The right focus knob of a bench microscope is plastic and needs a hub to join it to the focus shaft. The hub also carries a small planet gear of the fine focus. Distances run outwards from the shaft's shoulder.

- The shaft has a knurled seat, 6.05 mm thick and 4 mm long. The joint is permanent.
- The knob fits over the hub with a 48.2 mm bore and seats at 4 mm. Three M3 screws come in from outside, on a 17.5 mm radius, at 75, 180 and 285 degrees.
- The planet gear's steel journal, 4.96 mm thick, turns at 0 degrees, 12.6 mm from the axis. It loads the hub with up to 23 N.
- A ring gear ends at -0.2 mm and the planet's wheel begins at 4.2 mm; neither may rub.
- The user may heave on the knob with 1 N m.
- Production is 2,000 microscopes a year, with one such hub in each.

Three jobs meet in one disc: it drives the shaft, centres the knob and carries the planet gear. Brass C360 suits all three. It turns and taps cleanly, and a steel journal runs well in it without a separate bush.

The disc is 4 mm thick, which leaves 0.2 mm to the ring gear and to the planet's wheel. It also gives the M3 screws up to eight turns of thread. At 48 mm across it centres the knob with about 0.1 mm all round.

The bore is reamed to 6 mm and pressed onto the 6.05 mm knurl. At 1 N m the knurl must pass 1,000 / 3 = 333 N round its surface, which is why it bites into the brass. The three screws, further out, share 1,000 / 17.5 = 57 N, or 19 N each.

The planet's bearing is a reamed 5 mm hole, 0.04 mm over its journal. Its pressure is only 23 / (5 x 4) = 1.2 MPa.

The model, in CadQuery:

```python
"""Knob hub."""

from math import cos, radians, sin
import cadquery as cq

FINE_MODULE, FINE_SMALL, FINE_LARGE = 0.4, 16, 47  # four stages give 126 to 1, 0.2 mm a turn
PLANET_R = FINE_MODULE * (FINE_SMALL + FINE_LARGE) / 2
HUB_T = 4


def polar(r, angle):
    return r * cos(radians(angle)), r * sin(radians(angle))


HUB_SCREWS = [polar(17.5, a) for a in (75, 180, 285)]
HUB_BEARING = [(PLANET_R, 0)]

blank = cq.Workplane("XY").circle(48 / 2).extrude(HUB_T).edges("%CIRCLE").chamfer(0.2)

result = (
    blank.faces(">Z")
    .workplane(origin=(0, 0, 0))
    .hole(6)
    .pushPoints(HUB_BEARING)
    .hole(5)
    .pushPoints(HUB_SCREWS)
    .hole(3)
)
```
